During a fatigue test the frame of a motorcycle carries a dead mass where its engine would sit. This part is that mass, and it stands on a steel hanger.
- Mass: 34 to 43 kg.
- The hanger's floor is 25 mm thick and 130 mm wide. Two M12 x 50 countersunk screws come up through it, 45 mm either side of the centre along the frame.
- Along the frame, the hanger leaves 98 mm free on one side of the centre and 120 mm on the other.
- It is shaken for 150,000 cycles a test and must not work loose.
- A crane lowers it on to the hanger.
- Indoor use, 12 a year.

Steel packs the mass into little room, and its grade hardly matters, so S235 bar is the cheap choice. A round billet needs only sawing, turning in two chuckings, drilling and tapping.

At 165 mm across it stays 15.5 mm clear of the hanger's nearer wall. A height of 228 mm then gives π/4 x 1.65² x 2.28 dm³ x 7.85 = 38 kg. It overhangs the 130 mm floor by 17.5 mm on each side, which does no harm.

Two M12 threads in the underside are 28 mm deep, for the 25 mm of screw that comes through the floor; thread lock secures them against shaking. A third M12 thread, in the middle of the top, takes an eye bolt for the crane. Chamfers of 2 mm protect hands and paint.

The model, in CadQuery:

```python
"""Weight."""

import cadquery as cq

PITCH = {3: 0.5, 4: 0.7, 5: 0.8, 6: 1, 8: 1.25, 10: 1.5, 12: 1.75, 16: 2}

WEIGHT_D = 165
WEIGHT_H = 228
LIFTING_TAP = 24  # for an eye bolt M12
WEIGHT_SCREWS = [(-45, 0), (45, 0)]
WEIGHT_TAP = 28


def tapped(body, face, points, d, depth):
    """Blind threads, drilled three pitches deeper."""
    pitch = PITCH[d]
    return (
        body.faces(face)
        .workplane(origin=(0, 0, 0))
        .pushPoints(points)
        .cboreHole(d - pitch, d, depth, depth + 3 * pitch)
    )


weight = cq.Workplane("XY").circle(WEIGHT_D / 2).extrude(WEIGHT_H).edges("%CIRCLE").chamfer(2)
weight = tapped(weight, "<Z", WEIGHT_SCREWS, 12, WEIGHT_TAP)
weight = tapped(weight, ">Z", [(0, 0)], 12, LIFTING_TAP)

result = weight
```
